At each end of a mobile robot a laser scanner looks out through a horizontal slot in the body. The slot has a flat floor and a flat roof of 3 mm black ABS, 25 mm apart. Their inner edges lie 55 mm behind the scanner's axis and run nearly from one side cover to the other, whose inner faces curve inward here: they are 560.8 mm apart at those edges and 559.5 mm apart 3 mm nearer the scanner. Design the piece that closes the slot behind the scanner and ties floor and roof together. It must not throw the beam back, and the side covers are pushed on from the sides after it is in place. Production is 120 pieces a year, used indoors.

This is a wall between two plates, so a flat strip is enough. I cut it by laser from 3 mm matt black ABS sheet: matt black returns little of the beam, and the same plastic as floor and roof takes the same cement.

The height is the full 25 mm, so both long edges are glue faces, 3 mm wide. The strip stands flush with the plates' inner edges, which puts its front 52 mm behind the scanner's axis.

The length is 557.7 mm. That leaves 0.9 mm to each side cover at the strip's front and 1.5 mm at its back, enough for the covers to slide past without touching, and it still screens the inside of the body from the beam. There are no holes or folds, so the piece can go in either way round.

CAD program (build123d, mm):

```python
"""Slot back. It lies flat: x runs along the slot from its middle, y up from its floor, and z from the plates' inner edges toward the scanner."""

from build123d import *

WALL = 3
WAIST = 359
SLOT_LOW = 437
SLOT_HIGH = 462
BAND = [(WAIST, 290, -514, 514, 140), (383, 290, -514, 514, 140), (396, 287, -506, 506, 137), (420, 286, -500, 500, 136), (484, 286, -500, 500, 136)]
LINER_GLUE = 0.14


def inset(row, side, rear=None, front=None):
    """A plan's sizes, drawn in by so much."""
    rear, front = rear or side, front or side
    return (row[0] - side, row[1] + rear, row[2] - front, *(r - side for r in row[3:]))


LINER_PLAN = inset(BAND[-1][1:], WALL + LINER_GLUE)

with BuildPart() as back:
    Box(2 * (LINER_PLAN[0] - 4), SLOT_HIGH - SLOT_LOW, WALL, align=(Align.CENTER, Align.MIN, Align.MIN))

result = back.part
```
